People carry a 15 kg magnetic cable crawler by this handle, and its leads hang there in slings. It stands on the level tops of two steel uprights, each 16 mm thick and 50 mm wide, with centres 304 mm apart along the crawler; a 6.6 mm screw hole comes up through the middle of each, reached from below, and beside one upright a slotted bracket leaves 20 mm across the crawler for the handle. A hoist may pull the crawler off a steel cable with 1,950 N upward, and the leads can drag with 540 N lengthwise. The uprights belong to a magnetic circuit that must lose no flux here, the top may rise 105 mm above them, and 12 handles a year work outdoors.

The flux rules out ordinary steel, so I take aluminium 6061-T6. A flat bar of 16 x 18 mm stands on the 16 mm uprights and passes the 20 mm slot with 1 mm on each side. It is bent twice while soft, at 44 mm on the centre line, and then solution-treated and aged. That gives one piece without a joint, 320 mm long and 85 mm high.

The hoist decides the section. If the legs gave the top bar no help, 1,950 N over 304 mm would bend it with 148 N·m. Over 18 x 16² / 6 = 768 mm³ that is 193 MPa, below the roughly 240 MPa at which this temper yields.

Each leg's end is drilled and tapped M6, 15 mm deep, so the screws stay out of the hand's way. The long edges are rounded to 1 mm for the hand and the slings.

CAD program (build123d, mm):

```python
"""Handle."""

from build123d import *

YOKE_L = 320
UPRIGHT_T = 16
HANDLE_W, HANDLE_H, HANDLE_R = 18, 85, 44  # R on the centre line
HANDLE_EDGE_R = 1  # for the hand, and for the slings of the leads and the recovery line
HANDLE_TAP_DEPTH = 15
HANDLE_X = (YOKE_L - UPRIGHT_T) / 2
SIDES = (-1, 1)

top = HANDLE_H - UPRIGHT_T / 2
with BuildPart() as handle:
    with BuildLine(Plane.XZ) as path:
        FilletPolyline((-HANDLE_X, 0), (-HANDLE_X, top), (HANDLE_X, top), (HANDLE_X, 0), radius=HANDLE_R)
    with BuildSketch():
        with Locations((-HANDLE_X, 0)):
            RectangleRounded(UPRIGHT_T, HANDLE_W, HANDLE_EDGE_R)
    sweep(path=path.line)
    with Locations(*[Location((s * HANDLE_X, 0, 0), (180, 0, 0)) for s in SIDES]):
        Hole(6 / 2, HANDLE_TAP_DEPTH)

result = handle.part
```
